A servo turns a robot's neck from below. The neck runs in its own bearings, and the servo's shaft must carry no side load or weight, only torque. A coupling piece is needed between the two; two a year.

Datum: the upper face of the servo's horn, on its axis.
- The horn is a straight aluminium bar with round ends, 26 mm long, 8 mm wide and 3 mm thick.
- Above it, the neck's end cap, also aluminium, is 28 mm in diameter. Its underside lies 4.8 mm over the datum and has a slot across it, 8.1 mm wide and 3.5 mm deep, with 0.4 mm chamfers at its mouth.
- The two axes may be a few tenths of a millimetre apart, in any direction.
- Torque: 1.8 N m when the servo stalls, in both directions, over ±50°.
- It should run without grease, and add little backlash.
- It is dropped on the horn before the servo is raised to the cap.

The two axes don't quite meet, so the piece must slide one way on the horn and the other way in the cap. That is an Oldham disc: a slot below, and a tongue above at right angles to it.

I choose acetal because it slides dry on aluminium. The disc is turned and parted off a bar at 28 mm, the cap's diameter, and then slot and tongue are milled. Printed nylon would leave rougher flanks and more play.

The slot is 8.1 mm wide and 3 mm deep, so it takes the horn's full thickness. The tongue is 8 mm wide, which leaves 0.1 mm in the cap as well. Between them stands a web of 4 mm. That keeps the disc 0.8 mm under the cap, and none of the head's weight reaches the servo.

The tongue is 3.5 mm high and enters the slot by 2.7 mm, of which the cap's chamfers leave 2.3 mm to bear. At 1.8 N m the pressure at its ends is 1800 / (2 × 2.3 × 13.4² / 3) = 6.5 MPa. The horn presses harder: its flanks are straight for only 9 mm each side of the axis, and the chamfers of the disc's own slot leave 2.6 mm of height. There the pressure is 1800 / (2 × 2.6 × 9² / 3) = 12.8 MPa, still well within what acetal bears, as it yields at about 60 MPa.

The part in build123d (millimetres):

```python
"""Oldham disc. Slides along x on the yaw servo's horn and along y in the cap, so that the servo's shaft carries torque only."""

from collections import namedtuple
from build123d import *

Servo = namedtuple("Servo", "length width down up near ears pitch across hole collar collar_h spline face horn "
                   "torque speed")
STANDARD = Servo(40.4, 20, 26.7, 10, 10.1, 54.5, 49.5, 10, 3.2, 13, 1.6, 5.9, 16.6, 3, 1.8, 330)
COLLAR_D = 28
CAP_LEAD = 0.4
YAW_HORN, CAP_SLOT, CAP_SLOT_DEEP = (26, 8), 8.1, 3.5
OLDHAM_WEB = 4


def rod(start, end, d):
    start, end = Vector(start), Vector(end)
    return Solid.make_cylinder(d / 2, (end - start).length, Plane(start, z_dir=end - start))


def block(xs, ys, zs):
    spans = (xs, ys, zs)
    return Solid.make_box(*(abs(b - a) for a, b in spans), Plane(tuple(min(span) for span in spans)))


def both(shapes):
    return [*shapes, *(shape.mirror(Plane.YZ) for shape in shapes)]


def cut(shapes):
    add(shapes, mode=Mode.SUBTRACT)


with BuildPart() as disc:
    add(rod((0, 0, -STANDARD.horn), (0, 0, OLDHAM_WEB + CAP_SLOT_DEEP), COLLAR_D))
    cut(block((-COLLAR_D, COLLAR_D), (-CAP_SLOT / 2, CAP_SLOT / 2), (-STANDARD.horn, 0)))
    chamfer(disc.edges().filter_by(Axis.X).group_by(Axis.Z)[0], CAP_LEAD)
    cut(both([block((YAW_HORN[1] / 2, COLLAR_D), (-COLLAR_D, COLLAR_D), (OLDHAM_WEB, OLDHAM_WEB + CAP_SLOT_DEEP))]))

result = disc.part
```
